In each leg a ball nut pushes a hollow rod. This part joins them and guides both in the tube. 240 a year.

Datum: the nut's seating face, z up.

- **Nut:** body 63 mm, 76 mm long, above; flange 93 × 14 mm below, with flats 70 mm apart at 90 and 270 degrees that leave the air a way past, and with eight M8 × 30 screws on a 78 mm circle at ±15 and ±45 degrees from x, both sides. Grease port in the flange: radius 39, 0 degrees.
- **Rod:** M64 × 2, 26 mm long; end at z 116, shoulder at z 148.
- **Tube:** 130 mm bore; guide tape 20 × 1.5 mm. Greased through its wall at z 86, 0 degrees.
- **Buffers:** met at z -24 and z 96; the lower is faced with a steel plate, 124 mm across, 10 mm thick, with a 60 mm bore; the upper has a 78 mm bore.
- **Switches:** inductive, 65.5 mm off the axis, sense its ends.

Speed 487 mm/s; air must pass. Thrust 20.4 kN; buffer blows 104 kN below, 93 kN above.

Inductive switches and 104 kN blows both favour steel, so this is C45. The rod's socket is turned first, then the nut's seat and both guide grooves in one chucking, so that nut and guides are concentric.

- **Body:** 129 by 120 mm. Two tape rings stand 0.75 mm in all off its diameter, to keep steel off the bore.
- **Lower recess:** 24 mm deep. It hides the nut's flange and screw heads by 2 mm, so only the rim meets the buffer.
- **Boss:** 76 mm across, to enter the upper buffer, with 33 mm of M64 thread and an M6 set screw as lock. Its thinnest ring, 1,115 mm², would see 93 MPa even at 104 kN.
- **Air:** six 9 mm holes, 382 mm². At full speed air passes at about 15 m/s.
- **Grease:** a nipple sunk in the flank feeds an 8 mm way down to the nut's port.

The part in CadQuery (millimetres):

```python
"""Carrier. Here z = 0 is its lower end, 24 mm below the brief's datum, the nut's seating face."""

import math
import cadquery as cq

COARSE = {6: 1, 8: 1.25}


def sin(degrees):
    return math.sin(math.radians(degrees))


def cos(degrees):
    return math.cos(math.radians(degrees))


def polar(radius, angle):
    return radius * cos(angle), radius * sin(angle)


ROD_NECK = 32
ROD_M = 64
NIPPLE_SEAT = (12, 5)

NUT_D = 63
NUT_FLANGE_D = 93
NUT_SEAT = 24
NUT_CIRCLE = 78
NUT_SCREWS = [polar(NUT_CIRCLE / 2, side + a) for side in (0, 180) for a in (-45, -15, 15, 45)]
CARRIER_D, CARRIER_L, CARRIER_RELIEF, GREASE_AT = 129, 120, 7, 110  # the piston that carries the nut
SOCKET_D, SOCKET_TOP, CARRIER_SCREW_AT = 76, 172, 154  # its socket for the rod, which enters the upper buffer
GUIDE_ROOT = 126.75
GUIDE_W = 20
GUIDES_AT = (15, 45)
THREAD_END = SOCKET_TOP - ROD_NECK - 1
AIR_WAYS = [polar(44, side + a) for side in (90, 270) for a in (-16, 0, 16)]

carrier_r, socket_r, rod_r, nut_r = CARRIER_D / 2, SOCKET_D / 2, ROD_M / 2, NUT_D / 2
recess_r = (NUT_FLANGE_D + 5) / 2
relief_r = (ROD_M + 2) / 2

# The turned body
body = (
    cq.Workplane("XZ")
    .moveTo(recess_r + 0.5, 0)
    .lineTo(carrier_r - 1, 0)
    .lineTo(carrier_r, 1)
    .lineTo(carrier_r, CARRIER_L - 1)
    .lineTo(carrier_r - 1, CARRIER_L)
    .lineTo(socket_r + 0.8, CARRIER_L)
    .radiusArc((socket_r, CARRIER_L + 0.8), 0.8)
    .lineTo(socket_r, SOCKET_TOP - 2)
    .lineTo(socket_r - 2, SOCKET_TOP)
    .lineTo(rod_r + 0.5, SOCKET_TOP)
    .lineTo(rod_r, SOCKET_TOP - 0.5)
    .lineTo(rod_r, THREAD_END)
    .lineTo(relief_r, THREAD_END)
    .lineTo(relief_r, THREAD_END - CARRIER_RELIEF)
    .lineTo(nut_r, THREAD_END - CARRIER_RELIEF)
    .lineTo(nut_r, NUT_SEAT + 1)
    .lineTo(nut_r + 1, NUT_SEAT)
    .lineTo(recess_r, NUT_SEAT)
    .lineTo(recess_r, 0.5)
    .close()
    .revolve(360, (0, 0), (0, 1))
) if False else None

profile = (
    cq.Workplane("XZ")
    .moveTo(recess_r + 0.5, 0)
    .lineTo(carrier_r - 1, 0)
    .lineTo(carrier_r, 1)
    .lineTo(carrier_r, CARRIER_L - 1)
    .lineTo(carrier_r - 1, CARRIER_L)
    .lineTo(socket_r + 0.8, CARRIER_L)
    .threePointArc(
        (socket_r + 0.8 * (1 - math.sqrt(0.5)), CARRIER_L + 0.8 * (1 - math.sqrt(0.5))),
        (socket_r, CARRIER_L + 0.8),
    )
    .lineTo(socket_r, SOCKET_TOP - 2)
    .lineTo(socket_r - 2, SOCKET_TOP)
    .lineTo(rod_r + 0.5, SOCKET_TOP)
    .lineTo(rod_r, SOCKET_TOP - 0.5)
    .lineTo(rod_r, THREAD_END)
    .lineTo(relief_r, THREAD_END)
    .lineTo(relief_r, THREAD_END - CARRIER_RELIEF)
    .lineTo(nut_r, THREAD_END - CARRIER_RELIEF)
    .lineTo(nut_r, NUT_SEAT + 1)
    .lineTo(nut_r + 1, NUT_SEAT)
    .lineTo(recess_r, NUT_SEAT)
    .lineTo(recess_r, 0.5)
    .close()
)
body = profile.revolve(360, (0, 0), (0, 1))

# Grooves for the guides
for z in GUIDES_AT:
    body = body.cut(
        cq.Workplane("XY", origin=(0, 0, z - (GUIDE_W + 0.2) / 2))
        .circle(carrier_r + 1)
        .circle(GUIDE_ROOT / 2)
        .extrude(GUIDE_W + 0.2)
    )

# Tapped holes for the nut's screws
seat = cq.Workplane("XY", origin=(0, 0, NUT_SEAT))
for d, depth in ((8 - COARSE[8], 20 + math.ceil(2.5 * COARSE[8])), (8, 20)):
    body = body.cut(seat.pushPoints(NUT_SCREWS).circle(d / 2).extrude(depth))

# air ways
body = body.cut(seat.pushPoints(AIR_WAYS).circle(9 / 2).extrude(CARRIER_L - NUT_SEAT))

# Tapped hole through the socket's wall
body = body.cut(cq.Workplane("YZ", origin=(-socket_r, 0, CARRIER_SCREW_AT)).circle(6 / 2).extrude(8))

# grease way from the nipple down to the port in the nut's flange
body = body.cut(seat.pushPoints([(NUT_CIRCLE / 2, 0)]).circle(8 / 2).extrude(GREASE_AT - NUT_SEAT + 3))

# A radial grease way with a funnel nipple sunk in its mouth
for d, depth in ((6 - COARSE[6], (CARRIER_D - NUT_CIRCLE) / 2), (6, NIPPLE_SEAT[1] + 8), NIPPLE_SEAT):
    body = body.cut(cq.Workplane("YZ", origin=(carrier_r, 0, GREASE_AT)).circle(d / 2).extrude(-depth))

result = body
```
